Between a drone's arm and its motor sits a collar that keeps grass and splashes from the gap under the spinning bell. Heights are from the arm's pad face, all else from the motor's axis.

The pad has a round recess 29 mm across and 2 deep. Round each motor screw a boss 6 mm across rises in it, level with the face, and carries the collar's floor. A leg's tenon, 5 mm wide, stands in it 14 mm outboard, up to 1 mm below the face, and the motor's wires cross its inboard half. The motor's base is 25.6 mm across, held by M3 screws from below in crossed pairs, 16 mm apart along the arm and 19 mm across it. Its shaft clip needs an 8 mm hole. The bell is 27.5 mm across and starts 4 mm above the base's underside. Three 1.6 mm wires with 3 mm plugs leave 45° off the inboard direction. The clamped joint carries 9 N of lift and 0.155 N m. It works wet; 4,000 a year are needed.

The motor's screws clamp this piece, so its floor must not creep away under them. Glass-filled PA6 with a floor of only 1.2 mm keeps the joint firm, and injection moulding forms cup and spigot between two mould halves.

The cup is 32 mm across and 6.8 high. The bell's lower edge comes at 1.2 + 4 = 5.2 mm, so the wall overlaps it by 1.6 mm and closes the straight way in from the side. About 0.7 mm remains between wall and bell.

Below the floor, two arcs 1.5 mm deep locate the collar sideways and outboard in the recess, with 0.15 mm of play; the screws keep it from shifting inboard. The arcs stand only on the outboard half, because wires cross the other, and a 10 mm gap between them clears the tenon. The floor has four 3.3 mm screw holes, the 8 mm hole for the clip and a window of 6.4 by 8 mm, through which the plugs pass one at a time.

CAD program (build123d, mm):

```python
"""Motor collar."""

import math
from build123d import *

DRAFT = 1  # degrees, on the cup's walls
SLOPE = math.tan(math.radians(DRAFT))
M3_CLEAR = 3.3
INSIDE_R = 0.6  # where a moulding's wall meets its floor
PAD_ROOM = 29
MOTOR_HOLES = [(8, 0), (-8, 0), (0, 9.5), (0, -9.5)]  # M3 in crossed pairs, 16 and 19 apart
COLLAR_D, COLLAR_H, COLLAR_WALL, COLLAR_FLOOR = 32, 6.8, 1.6, 1.2
WIRE_ANGLE = 135  # where the phase wires leave the motor
TENON_W = 5


def peg(spots, d, z0, z1, plane=Plane.XY):
    """Drafted bosses or cored holes: d across at z0, widening toward z1."""
    way = plane.z_dir * (1 if z1 > z0 else -1)
    return [Solid.make_cone(d / 2, d / 2 + abs(z1 - z0) * SLOPE, abs(z1 - z0), Plane(plane.from_local_coords((x, y, z0)), x_dir=plane.x_dir, z_dir=way)) for x, y in spots]


def turned(x, y, angle):
    c, s = math.cos(math.radians(angle)), math.sin(math.radians(angle))
    return x * c - y * s, x * s + y * c


with BuildPart() as collar:
    add(peg([(0, 0)], COLLAR_D, COLLAR_H, 0))
    chamfer(collar.edges().group_by(Axis.Z)[-1], 0.5)
    add(peg([(0, 0)], COLLAR_D - 2 * COLLAR_WALL, COLLAR_FLOOR, COLLAR_H), mode=Mode.SUBTRACT)
    fillet(collar.edges().filter_by(GeomType.CIRCLE).group_by(Axis.Z)[1], INSIDE_R)
    with BuildSketch():  # two spigot arcs that centre it in the pad
        Circle(PAD_ROOM / 2 - 0.15)
        Circle(PAD_ROOM / 2 - 1.35, mode=Mode.SUBTRACT)
        with Locations((COLLAR_D / 4 + 2, 0)):
            Rectangle(COLLAR_D / 2, COLLAR_D, mode=Mode.INTERSECT)
        Rectangle(COLLAR_D, 2 * TENON_W, mode=Mode.SUBTRACT)
    extrude(amount=-1.5)
    with BuildSketch():  # motor screws, shaft clip and wires
        with Locations(*MOTOR_HOLES):
            Circle(M3_CLEAR / 2)
        Circle(4)
        with Locations(turned(10.3, 0, WIRE_ANGLE)):
            RectangleRounded(6.4, 8, 2, rotation=WIRE_ANGLE)
    extrude(amount=COLLAR_FLOOR, mode=Mode.SUBTRACT)

result = collar.part
```
